- Passes the twist drive from one gear to the next in the flat cheek of a robot wrist.
- Both neighbours: 26 teeth, module 2, 20°, 14 mm wide, each 52 mm away, one on either side in a straight line.
- Datum: the lower face of their teeth. The case floor is 2 mm below it, the cover 20 mm above it.
- Runs on two ball bearings, 15 x 28 x 7 mm, on a fixed pin. The lower one starts at the datum, the upper one 9 mm above it. The gear has to be held axially by them.
- 36 N m at peak in both directions, 2,600 rpm.
- Little backlash: about 0.08 mm a mesh.
- Grease for life between services; 1,200 a year.

A spacing of 52 mm at module 2 makes this gear equal to its neighbours: 26 teeth, 56 mm over the tips. Each mesh carries 36 / 0.026 = 1.4 kN. An idler's teeth are pushed on one flank by the driver and on the other by the driven gear, so they bend both ways every turn. At about 145 MPa, case-hardened 16MnCr5 stands that.

The bearings go straight into the gear. That leaves 9.5 mm of steel between the 28 mm bore and the tooth roots, so the rim stays round. A rib 2 mm wide, with a 25 mm bore, stands between the two bearings and locates the gear both ways, without a spacer or a ring in the bore.

Two bearings and the rib need 16 mm, but the teeth only 14 mm. A 40 mm hub adds the missing 2 mm on the cover's side. The bores are ground after hardening.

The model, in FreeCAD:

```python
"""Idler gear. The datum, the lower face of the teeth, lies at z = 80; the cover's side is up."""

import math

import FreeCAD as App
import Part
from FreeCAD import Vector

LEAD = 0.5  # lead-in chamfer
TIGHT = 0.01  # interference of a bearing's seat (k5, N7) and of a dowel (m6)
BACKLASH = 0.04  # off the thickness of every tooth, so twice that in a mesh

Z = Vector(0, 0, 1)


def turn(profile):
    """Revolves a profile of (radius, height) about the z axis."""
    points = [Vector(r, 0, z) for r, z in profile]
    return Part.Face(Part.makePolygon(points + points[:1])).revolve(Vector(), Z, 360)


def half_gap(module, teeth, radius):
    """Half the angle between two 20 degree involute teeth at a radius."""
    angle = math.radians(20)
    there = math.acos(min(1, module * teeth / 2 * math.cos(angle) / radius))
    return (math.pi / 2 + BACKLASH / module) / teeth + math.tan(there) - there - math.tan(angle) + angle


def spline(points):
    curve = Part.BSplineCurve()
    curve.interpolate(points)
    return curve.toShape()


def spur_teeth(blank, module, teeth, low, high):
    """Cuts the gaps between the teeth out of a blank."""
    pitch_r = module * teeth / 2
    radii = [pitch_r + module * k for k in (-1.25, -0.9, -0.5, 0, 0.5, 1.1)]
    angles = [half_gap(module, teeth, r) for r in radii]
    flank = [Vector(r * math.cos(a), r * math.sin(a), low) for r, a in zip(radii, angles)]
    flank[0] -= Vector(0, 0.1 * module, 0)  # root fillet
    other = [Vector(p.x, -p.y, p.z) for p in flank]
    edges = [
        spline(other[1:]),
        Part.makeLine(other[-1], flank[-1]),
        spline(flank[:0:-1]),
        Part.makeLine(flank[1], flank[0]),
        Part.makeLine(flank[0], other[0]),
        Part.makeLine(other[0], other[1]),
    ]
    gap = Part.Face(Part.Wire(edges)).extrude(Vector(0, 0, high - low))
    return blank.cut([gap.rotated(Vector(), Z, (k + 0.5) * 360 / teeth) for k in range(teeth)])


MODULE, TEETH, LOW, HIGH = CHEEK_TEETH = (2, 26, 80, 94)
IDLER_RIB, IDLER_TOP = (87, 89), 96

tip_r = MODULE * (TEETH + 2) / 2
hub_r = 40 / 2
seat_r = (28 - TIGHT) / 2
rib_r = 25 / 2

blank = turn([
    # outside, upwards
    (tip_r - LEAD, LOW),
    (tip_r, LOW + LEAD),
    (tip_r, HIGH - LEAD),
    (tip_r - LEAD, HIGH),
    (hub_r, HIGH),
    (hub_r, IDLER_TOP - LEAD),
    (hub_r - LEAD, IDLER_TOP),
    # inside, downwards
    (seat_r + LEAD, IDLER_TOP),
    (seat_r, IDLER_TOP - LEAD),
    (seat_r, IDLER_RIB[1]),
    (rib_r + LEAD, IDLER_RIB[1]),
    (rib_r, IDLER_RIB[1] - LEAD),
    (rib_r, IDLER_RIB[0] + LEAD),
    (rib_r + LEAD, IDLER_RIB[0]),
    (seat_r, IDLER_RIB[0]),
    (seat_r, LOW + LEAD),
    (seat_r + LEAD, LOW),
])
blank = blank.rotated(Vector(), Z, 180 / TEETH)  # the seam lies in a gap, so no tooth is split

result = spur_teeth(blank, *CHEEK_TEETH)
Part.show(result)
```
